Logs gripped by this excavator grapple are pulled up against the underside of its frame. Just above lie the hydraulic cylinder and a moving link. We need a guard that closes the frame from below and ties its two sides together.

Measure heights from the line through the jaw pivots, and lengths from the frame's middle.

- Frame sides: 8 mm steel, 200 mm apart inside.
- Their lower edges lie at −97 mm in the middle and −104 mm at 118 mm to each side, then rise outward at 28 degrees.
- These edges take the log's pressure; the guard should stay inside them, with room for a joint.
- The link comes down to −59 mm at 150 mm from the middle.
- Mud and bark must be able to fall out at the ends.
- 300 a year.

Because the frame's edges meet the log first, the guard sees only knocks from branches and stubs. Sheet of 3 mm S355 is enough, and it welds to the sides. It is laser cut and bent twice, which needs no special tool at 300 a year.

The sheet is 200 mm wide, to fit between the sides. Its 220 mm flat lies with the underside at −91 mm, so at least 6 mm of each frame side stands below it for a fillet weld.

Beyond the flat, 40 mm wings turn up at 27 degrees, nearly parallel with the sides' edges. They stiffen the two free edges across the 200 mm span. Their ends reach 151 mm from the middle and rise to −69 mm, about 10 mm under the link. The bends have an 8 mm inside radius. The ends stay open, but the wings end 19 mm above the top of the flat, and in a plain sheet mud and water would lie that deep while the grapple hangs level. So the flat has a slot near each end, 100 mm long across the sheet and 30 mm wide, 15 mm short of the bend. Mud, water and bark fall out there, while stubs thicker than 30 mm stay out. The laser cuts the slots with the outline.

The model, in FreeCAD:

```python
"""Belly plate. Y runs along the frame from its middle; z runs up from the underside of the flat, which lies 91 mm below the jaw pivots."""

import math
import FreeCAD as App
import Part
from FreeCAD import Vector

SIDE_X = 100
BELLY_T = 3
BELLY_R = 8
BELLY_FLAT = 220
BELLY_WING = 40
BELLY_ANGLE = 27
DRAIN_L, DRAIN_W = 100, 30  # slots that let out the dirt behind the wings
DRAIN_EDGE = 15  # from each slot to its bend


def skin(radius, z):
    """Edges of one side of the sheet from wing tip to wing tip, and the two tips."""
    def bend(angle, wing=0):
        a = math.radians(angle)
        return Vector(-SIDE_X,
                      BELLY_FLAT / 2 + radius * math.sin(a) + wing * math.cos(a),
                      z + radius * (1 - math.cos(a)) + wing * math.sin(a))

    right = [bend(0), bend(BELLY_ANGLE / 2), bend(BELLY_ANGLE), bend(BELLY_ANGLE, BELLY_WING)]
    left = [Vector(p.x, -p.y, p.z) for p in right]
    edges = [
        Part.LineSegment(left[3], left[2]).toShape(),
        Part.Arc(left[2], left[1], left[0]).toShape(),
        Part.LineSegment(left[0], right[0]).toShape(),
        Part.Arc(right[0], right[1], right[2]).toShape(),
        Part.LineSegment(right[2], right[3]).toShape(),
    ]
    return edges, left[3], right[3]


def slot(x, y, length, width, height):
    r = width / 2
    s = length / 2 - r
    wire = Part.Wire([
        Part.LineSegment(Vector(x - s, y - r, 0), Vector(x + s, y - r, 0)).toShape(),
        Part.Arc(Vector(x + s, y - r, 0), Vector(x + s + r, y, 0), Vector(x + s, y + r, 0)).toShape(),
        Part.LineSegment(Vector(x + s, y + r, 0), Vector(x - s, y + r, 0)).toShape(),
        Part.Arc(Vector(x - s, y + r, 0), Vector(x - s - r, y, 0), Vector(x - s, y - r, 0)).toShape(),
    ])
    return Part.Face(wire).extrude(Vector(0, 0, height))


outer, outer_left, outer_right = skin(BELLY_R + BELLY_T, 0)
inner, inner_left, inner_right = skin(BELLY_R, BELLY_T)
profile = Part.Wire(
    outer
    + [Part.LineSegment(outer_right, inner_right).toShape()]
    + inner[::-1]
    + [Part.LineSegment(inner_left, outer_left).toShape()]
)
part = Part.Face(profile).extrude(Vector(2 * SIDE_X, 0, 0))

drain_y = BELLY_FLAT / 2 - DRAIN_EDGE - DRAIN_W / 2
for y in (-drain_y, drain_y):
    part = part.cut(slot(0, y, DRAIN_L, DRAIN_W, BELLY_T))

result = part
Part.show(result)
```
